Two of these face each other in every machine, 400 a year, and form a straight track on which M3 screws hang by their heads: shank 3 mm, head 5.6 mm, 10 mm long under the head.

They lie on a flat base 50 mm wide. A groove in its middle, 8 mm wide and 12 deep, leaves room for the shanks. With x from the middle of the slot and y from the separator's axis, the base has M4 threads at x ±16, y 55, 135 and 215. The screws at x +16 also hold a strip, 2 mm thick, on spacers 3 mm above the rail; it keeps the heads from riding up on each other. The separator ends at y 22.5 and the bowl's outlet begins at y 239. Both stand apart from the track, which shakes, so it must never touch them. Track height is set with shims under the base.

Steel screws slide along the edges all day. Nothing may catch a head or let a shank jam.

Each rail is a plain bar, 213.5 x 23.3 x 8 mm. It starts 1.7 mm from the middle, so a pair leaves a slot of 3.4 mm. That gives the shank 0.4 mm of play, and a 5.6 mm head still rests on 1.1 mm at each side. The screws alone don't hold that width: an M4 screw leaves the rail 0.25 mm of play each way in its 4.5 mm hole, so the slot could end up anywhere from 2.9 mm, where a shank jams, to 3.9 mm. A 3.4 mm gauge strip must lie between the rails while their screws are tightened.

The ends stay 1.5 mm clear of separator and outlet. That is more than the vibration needs and far less than a head can drop into.

Three plain 4.5 mm holes go straight through, without counterbores. The bar is then the same from both faces, and turning it over makes a right rail into a left one, so there is only one part to make and stock.

Stainless 304 resists the rubbing better than aluminium and needs no coating that could wear off. The bar is milled in two set-ups, which gives the straight slot edge, then tumbled and polished so that the heads slide.

CAD program (FreeCAD, mm):

```python
"""Track rail."""

import FreeCAD as App
import Part
from FreeCAD import Vector

CLEARANCE = {3: 3.4, 4: 4.5, 5: 5.5, 6: 6.6, 8: 9}

screw_slot = 3.4
track_y, track_w, track_rail_t, track_screw_x, track_screw_ys = (24, 237.5), 50, 8, 16, (55, 135, 215)

rail = Part.makeBox(
    track_w / 2 - screw_slot / 2,
    track_y[1] - track_y[0],
    track_rail_t,
    Vector(screw_slot / 2, track_y[0], -track_rail_t / 2),
)
holes = [
    Part.makeCylinder(CLEARANCE[4] / 2, 2 * track_rail_t, Vector(track_screw_x, y, -track_rail_t))
    for y in track_screw_ys
]

result = rail.cut(holes)
Part.show(result)
```
